- Carries one ball bearing of a belt-drive shaft.
- Bearing: 12 x 28 x 8 mm, rubber sealed, with C3 clearance, pressed in by its outer ring; its inner ring is 17 mm across and must run free. The shaft passes right through.
- The shaft's axis lies 33.9 mm above a flat steel seat. The seat has two M6 threads, 24 mm before and behind the axis, and can be reached only from above.
- Load: up to 620 N, horizontal and square to the shaft, at 330 rpm.
- A belt pulley's flange turns 25.5 mm from the bracket's middle, along the shaft.
- Several stand in line, so axis height must repeat from piece to piece.
- 1200 a year, in air with lint.

Repeatable axis height decides the process: foot and bore are milled from a 6061 block, 64 x 53 x 16 mm, in two set-ups, then black anodised with the bore plugged: a film of 0.01 mm would narrow it by about as much, and make the bearing's fit half as tight again.

The bearing sits 8 mm deep in a 27.98 mm bore, 0.02 mm tight, with a small chamfer to start it. Behind it the bore narrows to 22 mm. That shoulder stops the outer ring and clears the 17 mm inner ring. Seat and shoulder make up the 16 mm thickness, which stays well clear of the pulley.

Access from above means long screws. Two 6.6 mm holes run down the full height, drilled in a jig, with 6.7 mm of metal between them and the bore.

The belt tries to tip the bracket over the edge of its flat foot, which ends where the 2 mm corner begins, 54 mm from the far screw: 620 x 34 / 54 = 390 N, little for an M6. Above the bore, 5 mm of metal closes the ring.

The part in build123d (millimetres):

```python
"""Shaft bracket. The origin is the shaft's axis on the face where the bearing goes in; y is up, and the foot lies at y = -33.9."""

import math
from build123d import *

CLEAR = {3: 3.4, 4: 4.5, 5: 5.5, 6: 6.6, 8: 9, 10: 11}  # clearance holes
LEAD_IN = 0.5
Y_TUBE_TOP = 788
SHIM_T = 2
BELT_PITCH = 3
BELT_LAND = 0.38
SMALL = 24
PITCH_R = SMALL * BELT_PITCH / (2 * math.pi)
CLAMP_T = 7
BEARING_D = 28
BEARING_W = 8
BEARING_SHOULDER = 6
SEAT_BORE = BEARING_D - 0.02
REDUCER_TOP = 19
REDUCER_SCREWS = (-24, 24)
BLOCK_H = 28
END_Z = Y_TUBE_TOP + SHIM_T + BLOCK_H
END_T = 8
BEAM_Z = END_Z + END_T
Y_BELT_Z = BEAM_Z + CLAMP_T + BELT_LAND - PITCH_R
BRACKET_T = 16
UP = (0, 0, 1)
DOWN = (0, 0, -1)
RIGHT = (1, 0, 0)
REAR = (0, 1, 0)
FRONT = (0, -1, 0)
BASE = (Align.CENTER, Align.CENTER, Align.MIN)
CUT = Mode.SUBTRACT


def at(point, z=UP, x=None):
    """A place: its origin, and where its z and x axes point."""
    z = Vector(z)
    return Plane(origin=point, z_dir=z, x_dir=x or (REAR if abs(z.X) > 0.9 else RIGHT)).location


def bosses(d, points, along, length, mode=Mode.ADD):
    with Locations(*[at(p, along) for p in points]):
        Cylinder(d / 2, length, align=BASE, mode=mode)


def holes(d, points, along, depth):
    bosses(d, points, along, depth, CUT)


def quad(width, y0, y1):
    return [(s * width / 2, y) for s, y in ((-1, y0), (1, y0), (1, y1), (-1, y1))]


def bearing_seat(depth, thickness):
    """For 6001 bearings, from z = 0 down to a shoulder that clears the inner ring."""
    holes(SEAT_BORE, [(0, 0, 0)], DOWN, depth)
    holes(BEARING_D - BEARING_SHOULDER, [(0, 0, 0)], DOWN, thickness)
    with Locations((0, 0, -LEAD_IN)):
        Cone(SEAT_BORE / 2, SEAT_BORE / 2 + LEAD_IN, LEAD_IN, align=BASE, mode=CUT)


foot = Y_TUBE_TOP - Y_BELT_Z
with BuildPart() as bracket:
    with BuildSketch():
        Polygon(*quad(2 * REDUCER_SCREWS[1] + 16, foot, REDUCER_TOP), align=None)
        fillet(vertices(), 2)
    extrude(amount=-BRACKET_T)
    bearing_seat(BEARING_W, BRACKET_T)
    holes(CLEAR[6], [(x, REDUCER_TOP, -BRACKET_T / 2) for x in REDUCER_SCREWS], FRONT, REDUCER_TOP - foot)

result = bracket.part
```
